Forty magnets on an inner rotor need a path for their flux behind them. Design that ring.

Datum is the front end of the magnets. They are 20 mm long and 5.1 mm wide, and their inner faces lie on a 78.9 mm circle, bonded to your part. At the rear an aluminium hub holds the ring in a cup, 78.86 mm in bore, from 14 to 22 mm, also bonded. Inside it stands a fixed ring gear, 73.6 mm across like the cover on its rear end, whose flange ends 0.5 mm ahead of the datum.

The magnets have a remanence of about 1.35 T and run 0.55 mm from the stator. When the rotor is drawn out to the rear for service, its bearings no longer centre it; the magnets must not strike the stator then. Speed is 1,800 rpm, peak torque 13.3 N m. 1,000 a year.

Only 2.65 mm lies between ring gear and magnets, and it has to hold both steel and a running gap. The ring is 78.8 mm outside and 74.4 mm inside: a 2.2 mm wall and 0.4 mm of clearance.

Half of each magnet's flux turns along the ring. Even at full remanence that is 1.35 x 2.55 / 2.2 = 1.6 T, which mild steel still carries. S235 is turned and parted off from tube, then zinc plated.

The 0.4 mm clearance is smaller than the 0.55 mm magnet gap on purpose. If the rotor is pulled aside as it is drawn out, the yoke's bore stops on the ring gear or its cover at the latest, and the magnets stay off the stator.

The ring is 22 mm long, so it runs the full length of the magnets and reaches the floor of the hub's cup. Chamfers of 0.5 mm ease it in.

The model, in build123d:

```python
"""Rotor yoke, drawn about Z. The datum, the front end of the magnets, is at z = 15, and z grows to the rear."""

from build123d import *

EDGE = 0.3
LEAD_IN = 0.5
RING_R = 36.8
STATOR_R = (42, 55)
STACK_Z = 15
AIR_GAP = 0.55
MAGNET_T = 2
MAGNET_GLUE = 0.05
MAGNET_R = (STATOR_R[0] - AIR_GAP - MAGNET_T, STATOR_R[0] - AIR_GAP)
YOKE_R = (RING_R + 0.4, MAGNET_R[0] - MAGNET_GLUE)
DISC_Z = (37, 39.5)


def corner_at(sketch, x, y):
    return sketch.vertices().sort_by_distance((x, y, 0))[0]


def half_section(points):
    """A lathe section through (r, z) points; a third number is that corner's chamfer or, if negative, its radius."""
    with BuildSketch() as section:
        Polygon(*[p[:2] for p in points], align=None)
        for r, z, size in (p for p in points if len(p) == 3):
            if size > 0:
                chamfer(corner_at(section, r, z), size)
            else:
                fillet(corner_at(section, r, z), -size)
    return section.sketch


def revolved(points):
    with BuildPart() as body:
        revolve(Plane.XZ * half_section(points), Axis.Z)
    return body.part


def ring_section(inner, outer, z0, z1, edge=EDGE):
    return [(inner, z0, edge), (outer, z0, edge), (outer, z1, edge), (inner, z1, edge)]


YOKE_SECTION = ring_section(*YOKE_R, STACK_Z, DISC_Z[0], LEAD_IN)

with BuildPart() as yoke:
    add(revolved(YOKE_SECTION))

result = yoke.part
```
